Three bottom rollers carry each side of a crawler base. Their fixed shafts end at the frame's walls, where something must take the load off the bolts. Each wall gets one set of supports, 800 sets a year.

From the middle roller's axis and the track's middle:
- Shafts: at -220, 0 and 220, diameter 28. The last 7 mm of each end has a flat, 11 above the axis. The ends lie 69.7 out.
- Wall: inner face 70 out, lower edge 16 below the axes.
- Roller end collars: outer faces 63.7 out.
- A cross plate stands 288 ahead.
- Load: up to 14.5 kN upward at one shaft end, when steering on a crest.
- Shafts must not turn.
- Rollers are changed in the field from underneath, with mud about.

Only 6.3 mm lie between the wall and the collars, so the support is a 6 mm strip of S355 on the wall. One strip, 560 x 45 mm, serves all three shafts, and a single laser cut sets their spacing.

Each shaft goes up into a slot that is open below and 28.6 mm wide, with a 4 mm lead-in at its mouth. The slot's roof lies 11 mm above the axis and meets the shaft's flat. It takes the load and also stops the shaft from turning.

The flat is 17 mm wide and bears over about 5.7 mm, so 14.5 kN gives some 150 MPa, well under the yield stress of 355. The roof's corners have a radius of 4 mm and stay outside the flat. Above the roof 23 mm of strip remain to lead the load into the wall.

The part in CadQuery (millimetres):

```python
"""Roller seat. Doubles a wall's foot. The flat of each roller shaft bears on the roof of a slot, which also keeps it from turning.

y = 0 is at the roller axes, with y up; z = 0 is the middle of the strip's thickness, 67 from the track's middle. ROLLER_Z and ROLLER_SEAT_FOOT are heights from the floor."""

import cadquery as cq

TRACK_T = 46
ROLLER_D = 130
ROLLER_Z = TRACK_T + ROLLER_D / 2
ROLLERS_X = [220 * k for k in (-1, 0, 1)]
ROLLER_END_D = 28
ROLLER_FLAT = 11
ROLLER_SEAT_T, ROLLER_SEAT_L, ROLLER_SEAT_FOOT, ROLLER_SEAT_H, SLOT_PLAY, SLOT_R, SLOT_LEAD = 6, 560, 100, 45, 0.6, 4, 4


def across_both(points):
    return [*points, *((-u, h) for u, h in reversed(points))]


half, foot = (ROLLER_END_D + SLOT_PLAY) / 2, ROLLER_SEAT_FOOT - ROLLER_Z
slot = (
    cq.Workplane("XY")
    .workplane(offset=-ROLLER_SEAT_T / 2)
    .polyline(across_both([(half + SLOT_LEAD, foot), (half, foot + SLOT_LEAD), (half, ROLLER_FLAT)]))
    .close()
    .extrude(ROLLER_SEAT_T)
    .edges("|Z and >Y")
    .fillet(SLOT_R)
)
seat = (
    cq.Workplane("XY", origin=(0, foot, 0))
    .box(ROLLER_SEAT_L, ROLLER_SEAT_H, ROLLER_SEAT_T, centered=(True, False, True))
    .edges("|Z")
    .fillet(SLOT_R)
)
for x in ROLLERS_X:
    seat = seat.cut(slot.translate((x, 0, 0)))

result = seat
```
